The bracket holds the 25-way D-sub through which a wafer flipper gets power and signals. Origin: on the base plate, below the plug's centre, in the face that carries the plug; x across, z up, in mm.

- Plug, centre at z 63: flange 53 × 12.5 lies on the face, M3 screw locks are 47.04 apart, and the rear shell, 41.3 × 10.7 with flanks sloped 10°, points inward.
- Base plate: holes for M4 screws from below at x ±24, 4 inward of the face. The screws stand 7 out of the plate.
- Air inlet at z 11: its collar, 15 in diameter, is already there when the bracket is slid on from the rear.
- Two cable saddles on the inner side, M3, at x ±22, z 38.
- The cover's top is at z 79, its rear wall 0.3 behind the face. The valve block begins 18 inward.

Allow 100 N for pushing the plug in. Quantity: 40 a year.

Pushing the plug in is the only real load: 100 N, 63 mm above the foot. A flat plate on edge takes it if it is thick enough for screws in its lower edge. At 8 mm an M4 thread keeps 2 mm of metal on either side, so no bent or bolted foot is needed. It is milled from 6061.

The plate is 66 mm wide and 76 mm high, which leaves 3 mm under the cover. Under 100 N it bends about 100 × 63³ / (3 × 69,000 × 2,816) = 0.04 mm. The weakest section is at the air inlet's hole, where 48 mm of width remain: 100 × 52 / 512 = 10 MPa, little for this alloy.

The window follows the plug's rear shell with 0.6 mm of play a side, so the flange still bears 5 mm wide at both ends. The screw locks go straight into M3 threads in the plate. The inlet's hole is 18 mm and passes the collar with 1.5 mm to spare. Two more M3 threads take the saddles that hold the wires behind the plug.

CAD program (CadQuery, mm):

```python
"""Plug bracket. The face that takes the plug lies on z = 0, looking toward +z; y points up and is the brief's z."""

import math
import cadquery as cq

PITCH = {2: 0.4, 2.5: 0.45, 3: 0.5, 4: 0.7, 5: 0.8, 6: 1}
DSUB25 = {"locks": 47.04, "back": 41.3}
DSUB_BACK, DSUB_SLANT, DSUB_PLAY = 10.7, 10, 0.6  # height and flank angle of the rear shell, and its play a side in the window
BASE_T = 16
PLUG_Z = 79
INLET_Z = 27
INLET_HOLE = 18
BRACKET_T = 8
PLUG_BRACKET, PLUG_BRACKET_BOLTS, PLUG_TIES = (66, 76), (-24, 24), [(-22, 38), (22, 38)]


def tapped(body, points, size, depth):
    """A blind thread, with its core hole two pitches deeper."""
    return (
        body.pushPoints(points)
        .hole(size, depth)
        .pushPoints(points)
        .hole(size - PITCH[size], depth + 2 * PITCH[size])
    )


def dsub_back(size, depth, play=0):
    """A D-sub plug's rear shell, or with play its window."""
    high, corner, slant = DSUB_BACK / 2 + play, 3 + play, math.radians(DSUB_SLANT)
    wide = size["back"] / 2 + play + corner * (1 / math.tan(math.pi / 4 - slant / 2) - 1)
    narrow = wide - 2 * high * math.tan(slant)
    return (
        cq.Workplane("XY")
        .polyline([(narrow, -high), (wide, high), (-wide, high), (-narrow, -high)])
        .close()
        .extrude(depth)
        .edges("|Z")
        .fillet(corner)
    )


window = dsub_back(DSUB25, BRACKET_T, DSUB_PLAY)
plug_y = PLUG_Z - BASE_T
bracket = (
    cq.Workplane("XY")
    .moveTo(0, PLUG_BRACKET[1] / 2)
    .rect(*PLUG_BRACKET)
    .extrude(-BRACKET_T)
    .cut(window.translate((0, plug_y, -BRACKET_T)))  # D-sub 25
    .pushPoints([(-DSUB25["locks"] / 2, plug_y), (DSUB25["locks"] / 2, plug_y)])
    .hole(3)
    .pushPoints([(0, INLET_Z - BASE_T)])
    .hole(INLET_HOLE)
    .pushPoints(PLUG_TIES)
    .hole(3)
)
bracket = tapped(
    bracket.copyWorkplane(cq.Workplane("XZ")),
    [(x, -BRACKET_T / 2) for x in PLUG_BRACKET_BOLTS],
    4,
    8.5,
)

result = bracket
```
